Samples get spilt in a spectrophotometer. A tray in its sample tub catches them, carries the cell holder and comes out for rinsing. Positions in mm right, back and up from the tub's floor under the centre of its round front:

- Tub: front radius 80.7, right wall x 66.5 from y -74.5 to 81, back wall y 88.5 from x -30 to 46, left wall through (-50, 79), (-54, 47) and (-70, 15), all leaning out 1°. Front rim z 22.5; above it the lid's skirt leans inward.
- Magnets 6×3, 1 mm under the tub's floor: (31, -43), (-42, -15), (-32, 73), (38, 73).
- Holder: stands at z 5, centred on (3, 60), hollow 43.6×45.6 with a rib across its front left corner. Its magnets, face z 11.3: (-10, 73), (16, 73), (3, 47).
- The holder pulls off at 12.6 N; the tray must stay, yet lift out without tools under 30 N. Finger room: behind the back wall, above z 50, x -27 to 42.
- Beam: y 73, z 35.5, passage 9 left, 14 right.
- Spill: 4 ml. Yearly: 3,000.

The tray has to hold on harder than the holder does, and still come out by hand. Four magnets face those under the tub, 1 mm away. At an estimated 5.3 N a pair and 1.4 N of weight, it lifts at 4 x 5.3 + 1.4 = 22.6 N if kept level, under the 30 N allowed. Pulled up by its tab at the back, it tips about its front edge and needs less. The magnets lie 37, 65, 153 and 153 mm behind that edge and hold with 5.3 x 408 = 2,162 N mm; fingers 171 mm behind it overcome them and the weight with about 13 N. The holder's 12.6 N pulls 144 mm behind it, with 1,814 N mm, so the tray stays. These forces are to be measured.

It is moulded in PC-ABS with 2 mm walls, 0.6 mm clear of the tub. The lowest edge, at the front, is 14.8 mm above the tray's floor and stays clear of the lid's skirt; 4 ml over more than 100 cm² is under 0.4 mm deep. The right wall ends short of the front, so that a tilted tray can't wedge.

A plinth 6 mm high fits the holder's hollow with 0.15 mm of play a side. One corner is cut off, so the holder goes on one way only. Its three magnets sit under 1.1 mm of plastic. At the back a tab rises above the wall and ends in a 5 mm lip for the fingertips. Notches open at the top let the beam through. A low dome and a flat disc lie over two of the magnets.

The model, in build123d:

```python
"""Tray. The origin lies 61.5 mm below the tub's floor, which is at TUB_Z."""

from functools import cache
from math import cos, radians, sin, tan
from build123d import *

def polar(r, angle):
    return r * cos(radians(angle)), r * sin(radians(angle))


def slope(angle):
    return tan(radians(angle))


def rect(x0, x1, y0, y1, r=0):
    return [(x0, y0, r), (x1, y0, r), (x1, y1, r), (x0, y1, r)]


DRAFT = 1
BELT_Z = 108
RIM_Z = 81
CUT_Y = 14
RAMP = [(39, RIM_Z, 3), (53, BELT_Z, 9)]
TUB_R = 80.7
TUB_Z = 61.5
BAY_X = 66.5
BAY = [(BAY_X, 81), (46, 88.5), (-30, 88.5), (-50, 79), (-54, 47)]
TUB = [(*polar(TUB_R, 172), 4, TUB_R), polar(TUB_R, 293), (BAY_X, -74.5, 4), *BAY, (-70, 15)]
SCOOP_X = 7.5
PORT_W = (9, 14)
TRAY_WALL, TRAY_PLAY, TRAY_Z, TRAY_TOP = 2, 0.6, 66.5, 108.5
TRAY_CUT = Pos(1.5, 2.5, 0.3)  # the tray's low front stays clear of the lid's skirt
TRAY_CORNER = (-70, -66)  # its right wall ends short of the front, so that it can't wedge when tilted
TAB_W, TAB_Z, TAB_LIP = 65, 125, 5
TRAY_MAGNETS, MAGNET_D, MAGNET_H = [(31, -43), (-42, -15), (-32, 73), (38, 73)], 6, 3
SEAT_SKIN = 1.1
CELL_X, BEAM_Y, BEAM_Z = 3, 73, 97
BLOCK = [(-21, 35, 4), (27, 35, 4), (27, 85, 4), (-21, 85, 4)]
SEAT_H, SEAT_PLAY, SEAT_KEY, BLOCK_WALL, BLOCK_MAGNETS = 6, 0.15, 8, 2.2, [(CELL_X - 13, BEAM_Y), (CELL_X + 13, BEAM_Y), (CELL_X, 47)]
CUT = Mode.SUBTRACT


def plan(corners):
    """The face inside an outline."""
    with BuildSketch() as sketch:
        with BuildLine():
            for a, b in zip(corners, corners[1:] + corners[:1]):
                RadiusArc(a[:2], b[:2], -a[3]) if len(a) > 3 else Line(a[:2], b[:2])
        make_face()
        for x, y, radius, *_ in (c for c in corners if c[2:] and c[2]):
            fillet(sketch.vertices().sort_by_distance((x, y, 0))[0], radius)
    return sketch.face()


def drafted(corners, at, z0, z1, lean, inset=0, edge=0, roof=None):
    """A prism from z0 to z1 (or to a sloping roof) that has this outline at the height at, and narrows upward by lean."""
    with BuildPart() as part:
        extrude(Pos(0, 0, z0) * plan(corners), z1 - z0, dir=(0, 0, 1))
        if lean:
            draft([f for f in part.faces() if abs(f.normal_at().Z) < 0.1], Plane.XY.offset(at - inset / slope(lean)), lean)
        if roof:
            split(bisect_by=roof.offset(-inset), keep=Keep.BOTTOM)
        if edge > max(inset, 0):
            fillet(max(part.faces(), key=lambda f: f.normal_at().Z).edges(), edge - inset)
    return part.part


def across(corners, plane, start, end, inset=0):
    """An outline on Plane.XZ or Plane.YZ, drawn out between two values of y or x."""
    way = Vector(*(abs(v) for v in plane.z_dir))
    face = Face(plan(corners).outer_wire().offset_2d(-inset)) if inset else plan(corners)
    with BuildPart() as part:
        extrude(Pos(way * start) * (plane * face), end - start, dir=way)
    return part.part


def boss(places, d, z_tip, z_root, lean=DRAFT):
    """Round bosses or core pins, d across at the tip, that widen toward the root."""
    length = abs(z_root - z_tip)
    pin = Solid.make_cone(d / 2, d / 2 + length * slope(lean), length) if lean else Solid.make_cylinder(d / 2, length)
    return [Location((x, y, z_tip), (180 * (z_root < z_tip), 0, 0)) * pin for x, y in places]


def cutaway(grow=0):
    """The low front of the bay, which the lid's skirt fills."""
    with BuildPart() as part:
        add(across([(-110, RIM_Z), *RAMP, (70, BELT_Z), (70, 125), (-110, 125)], Plane.XZ, -110, 30, -grow))
        add(drafted(rect(-120, 120, -120, CUT_Y), BELT_Z, 70, 130, -3, -grow), mode=Mode.INTERSECT)
    return part.part


def beam_ports(reach=6):
    """U-shaped notches for the beam in both side walls of the bay."""
    notch = lambda half: [(BEAM_Y - half, BEAM_Z - 10, half - 1), (BEAM_Y + half, BEAM_Z - 10, half - 1), (BEAM_Y + half + 1.5, BELT_Z + 2), (BEAM_Y - half - 1.5, BELT_Z + 2)]
    return [across(notch(w / 2), Plane.YZ, x - reach, x + reach) for x, w in zip((BAY[3][0], BAY_X), PORT_W)]


def tray_body(inset):
    (x0, y0, _), _, (x1, y1, _), _ = BLOCK
    x0, y0, x1, y1 = (v + way * (BLOCK_WALL + SEAT_PLAY) for v, way in ((x0, 1), (y0, 1), (x1, -1), (y1, -1)))
    seat = [(x0, y0 + SEAT_KEY, 3), (x0 + SEAT_KEY, y0, 3), (x1, y0, 3), (x1, y1, 3), (x0, y1, 3)]  # one corner is cut: the holder fits one way only
    with BuildPart() as part:
        add(drafted(TUB, TUB_Z, TRAY_Z - TRAY_WALL + inset, TRAY_TOP, -DRAFT, TRAY_PLAY + inset))
        add(drafted(seat, TRAY_Z, TUB_Z, TRAY_Z + SEAT_H - TRAY_WALL + inset, 5, TRAY_WALL - inset), mode=CUT)
    return part.part


def tray_front():
    (y0, y1), low = TRAY_CORNER, RIM_Z + TRAY_CUT.position.Z
    return TRAY_CUT * cutaway() + across([(-110, low), (y0, low), (y1, TRAY_TOP + 1), (-110, TRAY_TOP + 1)], Plane.YZ, 30, 80)


def tab(front, lip=TAB_LIP):
    """The tray's rear wall goes on upward before the scoop, and ends in a lip for the fingertips. front: from the wall's inner face; without a lip, all behind it."""
    at = lambda t, z: (BAY[1][1] + (z - TUB_Z) * slope(DRAFT) - TRAY_PLAY - TRAY_WALL + t, z)
    under = TAB_Z - TRAY_WALL
    back = [at(TRAY_WALL, TRAY_TOP), at(TRAY_WALL, under), at(TRAY_WALL + lip, under), at(TRAY_WALL + lip - 0.3, TAB_Z)] if lip else [(150, TRAY_TOP), (150, TAB_Z)]
    with BuildPart() as part:
        add(across([*back, at(front, TAB_Z), at(front, TRAY_TOP)], Plane.YZ, -60, 60))
        add(across([(SCOOP_X + way * (TAB_W / 2 - dx), z, r) for way, dx, z, r in ((-1, 0, TRAY_TOP, 0), (1, 0, TRAY_TOP, 0), (1, 1, TAB_Z, 2), (-1, 1, TAB_Z, 2))], Plane.XZ, 80, 150), mode=Mode.INTERSECT)
    return part.part


@cache
def make_tray():
    under = TRAY_Z - TRAY_WALL
    with BuildPart() as part:
        add(tray_body(0))
        add(tray_body(TRAY_WALL), mode=CUT)
        with BuildPart():  # foot ring
            add(drafted(TUB, TUB_Z, TUB_Z, under, -DRAFT, TRAY_PLAY))
            add(drafted(TUB, TUB_Z, TUB_Z, under, DRAFT, TRAY_PLAY + 1.5), mode=CUT)
        add(tab(0))
        add(tray_front(), mode=CUT)
        add(beam_ports(), mode=CUT)
        with BuildPart():  # a knob over one magnet, a flat disc over another
            with Locations((*TRAY_MAGNETS[0], TRAY_Z - 8)):
                Sphere(12.5)
            split(bisect_by=Plane.XY.offset(TRAY_Z - 1))
        add(boss(TRAY_MAGNETS[:1], 4, TRAY_Z + 2.2, under, 5), mode=CUT)
        with BuildPart(mode=CUT):
            add(boss(TRAY_MAGNETS[:1], 13, TRAY_Z + 0.6, under, 30))
            add(boss(TRAY_MAGNETS[:1], MAGNET_D + 2.7, under, TRAY_Z + 1, 5), mode=CUT)
        add(boss(TRAY_MAGNETS[1:2], 17, TRAY_Z + 0.4, TRAY_Z - 0.5, 45))
        for places, z in ((TRAY_MAGNETS, under), (BLOCK_MAGNETS, TRAY_Z + SEAT_H - SEAT_SKIN)):
            add(boss(places, MAGNET_D + 2.6, z - MAGNET_H, z))
            add(boss(places, MAGNET_D + 0.1, z, z - MAGNET_H, 0), mode=CUT)
    return part.part


result = make_tray()
```
